This is the last gear before a drive wheel on a towing vehicle. It sits on the wheel's shaft between the bearings and the wheel hub, and part of it leaves a closed grease case.

Axial sizes start at the spacer next to the bearing.
- Shaft 25 mm with an 8 x 7 mm key. The wheel hub begins at 33 mm, and an end screw clamps hub, gear and spacer together.
- Driving pinion: module 2, 20 teeth, 20°, hardened, toothed from 7 to 25 mm, 84 mm from the shaft's axis.
- Case: inside from 6 to 26 mm, 68 mm inside radius. The wall on the bearing side has a 44 mm hole.
- A lip seal for a 40 mm diameter sits at 26 to 31 mm.
- Torque 70 N m lasting, 150 N m peak, both ways, at up to 72 rpm.
- 400 pieces yearly.

At 84 mm centres and module 2 the gear has 64 teeth, a ratio of 3.2. Its 132 mm tip diameter leaves 2 mm to the case.

The peak torque puts 150 / 0.064 = 2.3 kN on the teeth. On a 16 mm face that is about 175 MPa at the tooth root, with a form factor of 0.42. Wear against a hardened pinion matters more, so I choose 16MnCr5, turned, hobbed and case-hardened. The teeth run from 8 to 24 mm, 2 mm clear of both case walls and inside the pinion's width.

The hub does three more jobs. It is 33 mm long and so passes the clamping force from the wheel to the spacer. Its 40 mm outside diameter goes through the case wall. Beyond the teeth the same diameter is ground as the seal's running face, which saves a separate sleeve. The 25 mm bore is ground too, with a broached keyway.

The model, in CadQuery:

```python
"""Wheel gear."""

import math
import cadquery as cq

BEAM_HALF = 118
SHAFT_D = 25
BEARING_W = 15
BEARING_Z = (61, 106)
PLATE_T = 12
CASE_T = 20
LID_T = 5
CASE_Z, BEARING_END, GEAR_SPACER_L = BEAM_HALF + PLATE_T, BEARING_Z[1] + BEARING_W, 3
GEAR_Z, LID_Z = BEARING_END + GEAR_SPACER_L, CASE_Z + CASE_T
WHEEL_Z = LID_Z + LID_T + 2
MODULE = 2
GEAR_TEETH = 64
GEAR_FACE = 16
BACKLASH = 0.12
PINION_Z = CASE_Z + 1
SEAL_BORE = 40
KEY = (8, 7, 63)


def lathe(*points):
    return cq.Workplane("XZ").polyline(points).close().revolve(360, (0, 0, 0), (0, 1, 0))


def polar(radius, angle):
    return radius * math.cos(math.radians(angle)), radius * math.sin(math.radians(angle))


def involute_wheel(module, teeth, z=0):
    """A 20 degree spur gear with a tooth on +x."""
    pitch, pressure = module * teeth / 2, math.radians(20)
    base, root, tip = pitch * math.cos(pressure), pitch - 1.25 * module, pitch + module

    def roll(r):
        return math.tan(math.acos(base / r)) - math.acos(base / r)

    def half(r):
        return math.degrees((math.pi * module / 2 - BACKLASH) / (2 * pitch) + roll(pitch) - roll(r))

    def spot(r, side, turn):
        return polar(r, 360 * turn / teeth + side * half(r))

    middle = (root + tip) / 2
    wheel = cq.Workplane("XY", origin=(0, 0, z)).moveTo(*spot(root, -1, 0))
    for k in range(teeth):
        if k > 0:
            wheel = wheel.lineTo(*spot(root, -1, k))
        wheel = (
            wheel.threePointArc(spot(middle, -1, k), spot(tip, -1, k))
            .threePointArc(spot(tip, 0, k), spot(tip, 1, k))
            .threePointArc(spot(middle, 1, k), spot(root, 1, k))
        )
    return wheel.close()


def keyway(bore, width, depth, length):
    return cq.Workplane("XY").box(bore / 2 + depth, width, length, centered=(False, True, False))


GEAR_TEETH_Z = PINION_Z + 1 - GEAR_Z

length, bore, land = WHEEL_Z - GEAR_Z, SHAFT_D / 2, SEAL_BORE / 2
gear = (
    involute_wheel(MODULE, GEAR_TEETH, GEAR_TEETH_Z)
    .extrude(GEAR_FACE)
    .union(lathe((0, 0), (land - 1, 0), (land, 1), (land, length - 1), (land - 1, length), (0, length)))
    .cut(lathe((0, 0), (bore + 0.5, 0), (bore, 0.5), (bore, length - 0.5), (bore + 0.5, length), (0, length)))
    .cut(keyway(SHAFT_D, KEY[0], 3.3, length))
)

result = gear
```
